Needed: the carrier that joins board, coin cells and switches of an LED watch into one module. Depths run back from the board's rear face, angles clockwise from 12 o'clock.

- Two stacked cells, 20 mm across, end at 3.8. They must be easy to prise out.
- A live retainer plate, 29 mm across, lies at 3.8.
- Screws, 1.4 × 3.5, at radius 12.3: from the front through the 0.8 mm board at 90°, 210°, 330°; from behind through the 0.3 mm plate at 30°, 150°, 270°. Board screws must never touch the plate.
- A contact spring, 1.8 mm, runs from board to plate at radius 12.3, 180°.
- Two 1.2 mm plastic pegs enter at radius 13.8, 0° and 240°, and must be gripped.
- Switches 4.5 mm wide and 3.3 deep sit at radii 13.2 to 15.8, at 60° and 115°, with stems reaching them from outside.
- The case bore, radius 18.99 beside the board, widens rearward. Centre the module in it.
- 20,000 a year, 60 °C.

The part has to insulate, hold thread-forming screws and stand 60 °C, so it is ABS, injection moulded with 1° of draft.

A 1.1 mm web lies against the board, with a round well for the cells and a rim outside. The well is 20.3 mm across at the board and widens toward the plate, so the cells drop in. A 4 mm notch lets a tool under the rear cell and against the side of the other.

Bosses 3.2 mm thick have 1.1 mm pilots. Those for the board screws are 3.2 deep in a height of 3.8, so 0.6 mm of plastic separates them from the live plate. The spring stands in a 2.2 mm hole.

The rim is 18.85 in radius and slips into the case. Only three small ribs reach 19.02; they crush by about 0.03 mm and centre it. The pegs go into hexagon sockets, 1.15 across flats, which bite along six lines. Bays 6 mm wide clear switches and stems. A flat on the rim keeps the gate's stub off the case.

The model, in CadQuery:

```python
"""Module frame. A web against the board, a rim whose crush ribs centre it in the case, and the well for the cells, notched to prise them out.

z = 0 is the case's rear face and z runs toward the watch's face, so the board's rear face, from which the brief's depths run back, lies at z = BOARD_Z = 4.9. y points to 12 o'clock."""

import cadquery as cq
from math import cos, radians, sin, tan

DRAFT = 1
MODULE_R, WALL, CRUSH_R, CRUSH_D, PRY_NOTCH = 18.85, 1.1, 19.02, 0.8, (300, 4)  # the notch is (angle, width)
CELL_H = 1.6
WELL_R = 10.15
RETAINER_T = 0.3
RETAINER_Z = 0.8
CONTACT_GAP = 0.6
CELL_Z = RETAINER_Z + RETAINER_T
BOARD_Z = CELL_Z + 2 * CELL_H + CONTACT_GAP
BOSS_CIRCLE, BOSS_D, PILOT_D, GATE_FLAT, GATE_BAY = 12.3, 3.2, 1.1, 18.3, 9.5
PILOT_DEPTH = 3.2
BOARD_SCREWS, RETAINER_SCREWS, PLUS_ANGLE = (90, 210, 330), (30, 150, 270), 180  # degrees clockwise from 12 o'clock
PLUS_HOLE = 2.2
PEG_CIRCLE = 13.8
PEGS = (0, 240)
PEG_SOCKET = 1.15  # across the flats of a hexagon, which crush the peg along six lines
SWITCH_BAY = (6, 12.1)
SECTOR = 360 / 13
BUTTON_ANGLE = 60
PUSHER_ANGLE = BUTTON_ANGLE + 2 * SECTOR


def dial(r, angle):
    """The point at radius r, angle degrees clockwise from 12 o'clock."""
    return r * sin(radians(angle)), r * cos(radians(angle))


def bay_outline(grow):
    """The switch bay's rounded outline, grown by its draft."""
    return cq.Sketch().rect(SWITCH_BAY[0] + 2 * grow, 8 + 2 * grow).vertices().fillet(0.5 + grow)


lean, web = BOARD_Z * tan(radians(DRAFT)), BOARD_Z - WALL
face = cq.Workplane("XY", origin=(0, 0, BOARD_Z))
bosses, plus = [dial(BOSS_CIRCLE, a) for a in BOARD_SCREWS + RETAINER_SCREWS], dial(BOSS_CIRCLE, PLUS_ANGLE)

section = (
    cq.Sketch()
    .polygon([
        (WELL_R, BOARD_Z), (WELL_R + lean, CELL_Z), (WELL_R + WALL, CELL_Z), (WELL_R + WALL + lean, web),
        (MODULE_R - WALL - 2 * lean, web), (MODULE_R - WALL - lean, CELL_Z), (MODULE_R - lean, CELL_Z), (MODULE_R, BOARD_Z),
        (WELL_R, BOARD_Z),
    ])
    .vertices(">>Y[-2]")
    .fillet(WALL / 3)
)
frame = cq.Workplane("XZ").placeSketch(section).revolve(360, (0, 0, 0), (0, 1, 0))

frame = frame.union(
    face.pushPoints(bosses).circle(BOSS_D / 2)
    .pushPoints([plus]).circle(PLUS_HOLE / 2 + 1)
    .pushPoints([dial(CRUSH_R - CRUSH_D / 2, a) for a in BOARD_SCREWS]).circle(CRUSH_D / 2)
    .extrude(CELL_Z - BOARD_Z, taper=DRAFT)
)
frame = frame.cut(
    face.pushPoints([dial(BOSS_CIRCLE, a) for a in RETAINER_SCREWS]).circle(PILOT_D / 2)
    .pushPoints([plus]).circle(PLUS_HOLE / 2)
    .extrude(-BOARD_Z)
)
corners = [dial(PEG_SOCKET / 2 / cos(radians(30)), a) for a in range(30, 390, 60)]
for angle in PEGS:
    x, y = dial(PEG_CIRCLE, angle)
    frame = frame.cut(face.polyline([(x + dx, y + dy) for dx, dy in corners]).close().extrude(-BOARD_Z))

# The board screws' bosses are closed toward the retainer, and a flat in a gap of the rim keeps the gate's stub off the case
frame = frame.cut(
    face.pushPoints([dial(BOSS_CIRCLE, a) for a in BOARD_SCREWS]).circle(PILOT_D / 2).extrude(-PILOT_DEPTH)
)
frame = frame.cut(
    cq.Workplane("XZ")
    .polyline([
        (-GATE_FLAT, BOARD_Z), (-GATE_FLAT + BOARD_Z * tan(radians(DRAFT / 2)), 0),
        (-MODULE_R - 1, 0), (-MODULE_R - 1, BOARD_Z),
    ])
    .close()
    .extrude(MODULE_R, both=True)
)

# The notch and the gate's bay are widest at the bottom
spread = 2 * web * tan(radians(DRAFT))
pry_notch = (
    cq.Workplane("XY", origin=(0, WELL_R + WALL / 2, 0))
    .rect(PRY_NOTCH[1] + spread, 3 * WALL + spread)
    .extrude(web, taper=DRAFT)
    .rotate((0, 0, 0), (0, 0, 1), -PRY_NOTCH[0])
)
gate_bay = (
    cq.Workplane("XY", origin=(-GATE_FLAT, 0, 0))
    .rect(4 * WALL + spread, GATE_BAY + spread)
    .extrude(web, taper=DRAFT)
)
frame = frame.cut(pry_notch).cut(gate_bay)

switch_bay = (
    cq.Workplane("XY", origin=(0, SWITCH_BAY[1] + 4, 0))
    .placeSketch(bay_outline(lean), bay_outline(0).moved(cq.Location(cq.Vector(0, 0, BOARD_Z))))
    .loft()
)
for angle in (BUTTON_ANGLE, PUSHER_ANGLE):
    frame = frame.cut(switch_bay.rotate((0, 0, 0), (0, 0, 1), -angle))

result = frame
```
